Shielding gas, 15 litres a minute, has to be led round the wire of a 350 A robot welding torch by a nozzle that is unscrewed for cleaning. It goes on an insulator with a male M22 x 1 thread that runs from 3 to 16 mm ahead of a Ø25 shoulder, the datum; the gas comes out sideways at 21 mm, and the contact tip, 8 mm thick, ends at 64. To get into corners the nozzle may be no more than 28 mm across, and 300 are needed a year.

Everything here is round about the wire, so the nozzle is turned from bar. Brass C360 cuts cleanly, also in the fine thread, and the outside is plated with black nickel.

The rear face stops on the insulator's shoulder. The body is 25 across, flush with it, with a 21 mm bore, so the gas has 6.5 mm round the tip in which to settle. Over the last 14 mm the nozzle tapers to 21 outside and 17 inside, which helps it into a corner and keeps the wall at 2.

It ends at 68, 4 mm beyond the contact tip, and so shields the tip from spatter. At the mouth the gas moves at 250 000 mm³/s / 227 mm² = 1.1 m/s. How hot the brass gets at full current is still to be tested.

The model, in CadQuery:

```python
"""Nozzle, with z along the wire toward the mouth. The insulator's shoulder, the datum, lies at z = -12."""

import cadquery as cq

NOZZLE = [(12.5, -12), (12.5, 42), (10.5, 56), (8.5, 56), (10.5, 42), (10.5, 6), (11, 6), (11, -8), (11.2, -8), (11.2, -12)]

body = cq.Workplane("XZ").polyline(NOZZLE).close().revolve(360, (0, 0, 0), (0, 1, 0))

result = body
```
